An air cylinder opens and shuts one jaw of a bag gripper through this lever, which turns the jaw's shaft.

The shaft is 30 mm in diameter, and an 8 mm coiled pin, 50 mm long, goes across both to carry the torque. The cylinder ends in a clevis with a 16 mm wide slot and a 16 mm pin. For the jaw's 62° swing the pin must stand 100 mm from the shaft's axis.

At 6 bar the cylinder pushes 1,870 N, so up to 187 N·m reaches the shaft, about 1,500 times an hour. There is abrasive dust, and no one will grease it. 800 a year.

A flat lever is enough, because the push lies in its own plane. It is laser-cut from 15 mm C45 plate, which leaves 0.5 mm on each side in the clevis.

The outline is a 52 mm round at the shaft tapering to a 32 mm round at the pin. Beside the hub the plate is about 47 mm deep, and 1,870 N × 74 mm bends it by 25 MPa.

The cross pin decides the hub. It bears on 10 mm of wall each side of the shaft: 187 N·m over 40 mm is 4.7 kN, or 58 MPa on 8 × 10 mm. The 50 mm pin also ends inside the 52 mm hub, so nothing sticks out to catch a hose.

The mill makes both bores in one set-up, which keeps them parallel. The 16 mm bore runs dry on its pin at 1,870 / (16 × 15) = 8 MPa; its wear in the dust is to be tested.

CAD program (build123d, mm):

```python
"""Lever."""

import math
from typing import NamedTuple
from build123d import *

DRAFT = 1.5
LEAD_IN = 1
DOWEL_FLOAT = 2  # the second dowel of a pair stands in a slot that is so much longer than wide, and points at the first
PORT = 16.66
PITCH = {3: 0.5, 4: 0.7, 5: 0.8, 6: 1, 8: 1.25, 10: 1.5, 12: 1.75, 16: 2, 20: 2.5, 24: 3, PORT: 1.337}  # ISO 261
DRILL_POINT = 140
SHAFT_D = 30
CROSS_PIN = (8, 50)
LEVER_L = 100
LEVER_T = 15
CLEVIS_PIN = 16


def polar(r, angle, about=(0, 0)):
    return (about[0] + r * math.cos(math.radians(angle)), about[1] + r * math.sin(math.radians(angle)))


def both(v):
    return (-v, v)


def facing(origin, way, along=None):
    """A plane whose Z is way."""
    return Plane(origin, x_dir=along or ((0, 1, 0) if way[0] else (1, 0, 0)), z_dir=way)


def up(z, at=(0, 0), turn=0):
    return facing((*at, z), (0, 0, 1), (*polar(1, turn), 0))


def belt(wheels):
    """The way anticlockwise round wheels (x, y, r), where a negative r is a hollow: each wheel, where its arc starts, the arc's angle, and the straight after it."""
    if len(wheels) == 1:
        return [(wheels[0], 0, 360, 0)]
    pairs = [(a, b, math.dist(a[:2], b[:2])) for a, b in zip(wheels, wheels[1:] + wheels[:1])]
    ends = [math.degrees(math.atan2(b[1] - a[1], b[0] - a[0]) - math.acos((a[2] - b[2]) / gap)) for a, b, gap in pairs]
    return [(a, start, (end - start) % math.copysign(360, a[2]), math.sqrt(gap ** 2 - (a[2] - b[2]) ** 2)) for (a, b, gap), start, end in zip(pairs, ends[-1:] + ends, ends)]


def slot(x, y, length, height):
    return [(x + s * (length - height) / 2, y, height / 2) for s in both(1)]


def slab(wheels, z0, z1, parting, edges=(0, 0), draft=DRAFT):
    """A cast plate from z0 to z1 whose outline at parting is a belt round the wheels; it leans in from there, and has rounded edges."""
    flank = [(-abs(z - parting) * math.tan(math.radians(draft)), z) for z in sorted({z0, z1, min(max(parting, z0), z1)})]
    for k, r in zip((0, -1), edges):
        flank[k] += (r,) * bool(r)
    flank = [e for e in half_section([(-999, z0), *flank, (-999, z1)]).edges() if e.center().X > -100]
    faces = []
    for (x, y, r), start, sweep, run in belt(wheels):
        faces += [Face.revolve(e.moved(Pos(r, 0)), abs(sweep), Axis((0, 0, 0), (0, 0, r))).moved(up(0, (x, y), start).location) for e in flank]
        faces += [Face.extrude(e.moved(up(0, polar(r, start + sweep, (x, y)), start + sweep).location), (*polar(run, start + sweep + 90), 0)) for e in flank if run]
    rims = [[e for f in faces for e in f.edges() if abs(e.center().Z - z) < 1e-4] for z in (z0, z1)]
    return Solid(Shell(faces + [Face(Wire(rim)) for rim in rims]))


def half_section(profile):
    """The face on XZ inside points (r, z), or (r, z, corner radius)."""
    face = Face(Wire.make_polygon([(p[0], 0, p[1]) for p in profile]))
    for r, z, radius in (p for p in profile if len(p) == 3):
        face = face.fillet_2d(radius, [face.vertices().sort_by_distance((r, 0, z))[0]])
    return face


def spun(profile, on=Plane.XY):
    return Solid.revolve(half_section(profile), 360, Axis.Z).moved(on.location)


def peg(d, z0, z1, at=(0, 0), on=Plane.XY):
    return Solid.make_cylinder(d / 2, z1 - z0, up(z0, at)).moved(on.location)


def brick(xs, ys, zs):
    return Solid.make_box(xs[1] - xs[0], ys[1] - ys[0], zs[1] - zs[0], up(zs[0], (xs[0], ys[0])))


class Cut(NamedTuple):
    """A machined feature at spots of a plane whose Z points out of the metal."""
    kind: str
    on: Plane
    d: float
    depth: float
    spots: list = [(0, 0)]
    free: float = 0  # the diameter that is open already, over the whole depth
    floor: float = 0  # the diameter at which a seat's floor begins
    thread: float = 0  # length of a thread
    fit: bool = False
    in_line: bool = False  # finished in one holding with the others on its axis
    point: float = DRILL_POINT


def seat(on, d, depth, free=0, floor=None, fit=False, spots=((0, 0),), in_line=False):
    """A round pocket; one that fits has a lead-in."""
    return Cut("seat", on, d, depth, list(spots), free, free if floor is None else floor, fit=fit, in_line=in_line)


def reamed(on, d, depth, spots=((0, 0),)):
    return Cut("ream", on, d, depth, list(spots))


def slot_outline(cut):
    return slot(0, 0, cut.d + DOWEL_FLOAT, cut.d)


def pilot(cut):
    """Diameter and full depth of the drill that opens a hole."""
    if cut.kind == "tap":
        return round(cut.d - PITCH[cut.d], 1), cut.depth
    return (cut.d - 0.3, cut.depth + 0.5) if cut.kind == "ream" else (cut.d, cut.depth)


def point_length(d, angle=DRILL_POINT):
    return d / 2 / math.tan(math.radians(angle / 2))


def swarf(cut):
    """What one feature takes away, about its own origin."""
    if cut.kind == "face":
        return brick(both(cut.d[0] / 2), both(cut.d[1] / 2), (0, cut.depth + 1)) if isinstance(cut.d, tuple) else peg(cut.d, 0, cut.depth + 1)
    r = cut.d / 2
    if cut.kind == "slot":
        mouth = slab(slot_outline(cut._replace(d=cut.d + 4 * LEAD_IN)), -LEAD_IN, LEAD_IN, LEAD_IN, draft=45)
        return Solid.extrude(outline_face(slot_outline(cut)), (0, 0, -cut.depth)).fuse(mouth)
    if cut.kind in ("seat", "sink"):
        mouth = [(r, -LEAD_IN), (r + LEAD_IN + 0.5, 0.5)] if cut.fit else [(r, 0.5)]
        return spun([(0, -cut.depth), (r, -cut.depth), *mouth, (0, 0.5)])
    d, depth = pilot(cut)
    wide = {"tap": cut.thread, "ream": cut.depth}.get(cut.kind)
    return spun([(0, -depth - point_length(d, cut.point)), (d / 2, -depth), *([(d / 2, -wide), (r, -wide)] if wide else []), (r, 0.5), (0, 0.5)])


def machine(cuts):
    """Takes the features out of the piece that is being built."""
    add([swarf(c).moved(c.on.location * Pos(*s)) for c in cuts for s in c.spots], mode=Mode.SUBTRACT)


def cross_hole(z, angle, r):
    """A cross pin's hole through a shaft or hub of radius r."""
    return reamed(facing((*polar(r, angle), z), (*polar(1, angle), 0), (0, 0, 1)), CROSS_PIN[0], 2 * r + 1)


class Blank(NamedTuple):
    """A flat piece on XY: outline and windows as belts of wheels, and the holes that are drilled afterwards."""
    thickness: float
    outline: list
    windows: list = []
    cuts: list = []


def outline_face(wheels):
    if len(wheels) == 1:
        return Face(Wire.make_circle(wheels[0][2], up(0, wheels[0][:2])))
    edges = []
    for (x, y, r), start, sweep, run in belt(wheels):
        arc = [polar(r, start + sweep * t, (x, y)) for t in (0, 0.5, 1)]
        edges += [Edge.make_three_point_arc(*arc), Edge.make_line(arc[-1], polar(run, start + sweep + 90, arc[-1]))]
    return Face(Wire(edges))


LEVER = Blank(LEVER_T, [(0, 0, 26), (LEVER_L, 0, 16)], [],
              [seat(up(LEVER_T), SHAFT_D, LEVER_T + 1, fit=True), reamed(up(LEVER_T), CLEVIS_PIN, LEVER_T + 1, [(LEVER_L, 0)]), cross_hole(LEVER_T / 2, 90, 26.5)])
blank = LEVER

with BuildPart() as piece:
    with BuildSketch():
        add(outline_face(blank.outline))
        for window in blank.windows:
            add(outline_face(window), mode=Mode.SUBTRACT)
    extrude(amount=blank.thickness)
    if blank.cuts:
        machine(blank.cuts)

result = piece.part
```
